On the cup frame of a glass lifter, a guide handle is fixed across a square steel tube, 50 x 50 with 4 mm walls. Its M10 stud passes through 11 mm holes in both walls, and a nut on the far side pulls with up to 12 kN. Without support the walls would cave in and the nut would work loose.

We need the piece that keeps the two walls apart. The space between them is 42 mm, give or take the tube's rolling tolerance. The holes lie 73 mm from the tube's open end, which is the only way in. The next thing inside the tube is a 24 mm stem, 42 mm from the stud's axis. It may get damp in there. Each machine has two handles: 300 pieces a year.

A length of tube over the stud does this job: the nut's force then runs through steel from wall to wall. I saw it from S235 tube, 16 mm outside with an 11 mm bore, and zinc-plate it against damp.

The ring's section is 106 mm², so 12 kN gives 113 MPa, about half the yield. The bore matches the holes in the walls, and the stud drops through all three. The neighbouring stem stays 22 mm away.

Length matters most. At 41.7 mm the sleeve slides in from the open end with 0.3 mm to spare, and the walls spring that much before they seat. Rolled tube varies, so the saw stop is set to the batch in hand.

The model, in build123d:

```python
"""Handle sleeve."""

from build123d import *

UP = (Align.CENTER, Align.CENTER, Align.MIN)
DOWN = (Align.CENTER, Align.CENTER, Align.MAX)
UPRIGHT = 50
UPRIGHT_WALL = 4
SLEEVE = (11, 16, UPRIGHT - 2 * UPRIGHT_WALL - 0.3)  # bore, outside and length; sawn to suit the tube


def holes(diameter, *places, depth=None):
    """Holes in the part that is being built: through, or sunk from each place along its -z."""
    with Locations(*places):
        if depth:
            Cylinder(diameter / 2, depth, align=DOWN, mode=Mode.SUBTRACT)
        else:
            Hole(diameter / 2)


def make_washer(bore, outside, thickness):
    with BuildPart() as washer:
        Cylinder(outside / 2, thickness, align=UP)
        holes(bore, (0, 0))
    return washer.part


result = make_washer(*SLEEVE)
```
